This gear passes torque from a 15-tooth sun to the 87 inside teeth of a wheel's rim, in the last stage of an electric vehicle drive. Three of them share the load.

Teeth are module 2 with a 20 degree pressure angle. The sun is shifted outward by 0.3 module, and the gear's axis stands 51 mm from the sun's. It turns on a bought needle cup, 26 mm outside and 20 mm long, pressed into it. Thrust washers leave 24 mm between them. The surrounding pocket has a radius of 39.5 mm. At peak torque each of the two meshes loads a tooth with 3.1 kN, in both directions of travel, in fluid grease. Make 1200 a year.

Sun and rim fix the count: (87 − 15) / 2 = 36 teeth. The sun's outward shift would push the axes apart, so this gear is shifted inward by the same 0.3 module and the distance stays 51 mm. Its tips then stand at 74.8 mm, 2.1 mm clear of the pocket.

The width is 23.7 mm, which leaves 0.15 mm of float at each washer. A tooth sees 3100 / (23.7 × 2) = 65 N/mm², or about 180 MPa at the root with a form factor of 2.7. Each tooth is bent one way by the sun and the other way by the rim, so the gear is hobbed in 16MnCr5 and case-hardened: a hard flank over a tough core.

Hardening moves the bore, so it is ground afterwards, to 25.97 mm, which grips the needle cup. Teeth are thinned by 0.08 mm for backlash, and the outer edges have 0.5 mm chamfers.

The part in CadQuery (millimetres):

```python
"""Second planet."""

from math import acos, cos, degrees, pi, radians, sin, tan
import cadquery as cq

CUP_FIT = 0.03
LEAD = 0.5  # lead-in chamfer
PRESSURE_ANGLE = 20
MODULE_2 = 2
PLANET_2 = 36
SHIFT_2 = 0.3
THIN_2 = 0.08
NEEDLE_2, THRUST_2 = (20, 26, 20), (20, 35, 1)  # HK2020, AS2035
END_FLOAT = 0.15  # each side of a planet
STAR_HALF = 13
PLANET_2_W = 2 * (STAR_HALF - THRUST_2[2] - END_FLOAT)


def polar(radius, angle):
    return radius * cos(radians(angle)), radius * sin(radians(angle))


def flank(module, count, shift, thin, tip, root):
    """One involute flank from root to tip, as (radius, angle from the tooth's middle)."""
    alpha, pitch = radians(PRESSURE_ANGLE), module * count / 2
    base, low, high = pitch * cos(alpha), pitch + module * (shift - root), pitch + module * (shift + tip)
    half = (module * (pi / 2 + 2 * shift * tan(alpha)) - thin) / 2 / pitch + tan(alpha) - alpha
    start = max(base, low)
    radii = [start + (high - start) * (k / 5) ** 1.5 for k in range(6)]
    points = [(r, degrees(half - tan(acos(base / r)) + acos(base / r))) for r in radii]
    return [(low, points[0][1]), *points] if low < base else points


def teeth(module, count, shift=0, thin=0, tip=1.1, root=1.25, z=0):
    """Outline of a spur gear with a tooth on +X; the blank gives the tips."""
    side, step = flank(module, count, shift, thin, tip, root), 360 / count
    (low, wide), (high, narrow) = side[0], side[-1]
    involute = side[-6:]
    outline = cq.Workplane("XY", origin=(0, 0, z)).moveTo(*polar(low, -wide))
    for k in range(count):
        middle = k * step
        rising = [polar(r, middle - a) for r, a in involute]
        falling = [polar(r, middle + a) for r, a in reversed(involute)]
        if len(side) > 6:
            outline = outline.lineTo(*rising[0])
        outline = (
            outline.spline(rising[1:], includeCurrent=True)
            .threePointArc(polar(high, middle), falling[0])
            .spline(falling[1:], includeCurrent=True)
        )
        if len(side) > 6:
            outline = outline.lineTo(*polar(low, middle + wide))
        outline = outline.threePointArc(
            polar(low, middle + step / 2), polar(low, middle + step - wide)
        )
    return outline.close()


def tip_radius(module, count, shift):
    return module * (count / 2 + 1 + shift)


def planet_blank(module, count, shift, needle, width):
    tip, bore = tip_radius(module, count, -shift), (needle[1] - CUP_FIT) / 2
    return (
        cq.Workplane("XY")
        .circle(tip)
        .extrude(width)
        .edges("%CIRCLE")
        .chamfer(LEAD)
        .faces(">Z")
        .workplane(origin=(0, 0, width))
        .hole(2 * bore)
        .edges(cq.selectors.RadiusNthSelector(0))
        .chamfer(0.3)
    )


blank = planet_blank(MODULE_2, PLANET_2, SHIFT_2, NEEDLE_2, PLANET_2_W)
gear = teeth(MODULE_2, PLANET_2, -SHIFT_2, THIN_2, z=-1).extrude(PLANET_2_W + 2)

result = blank.intersect(gear)
```
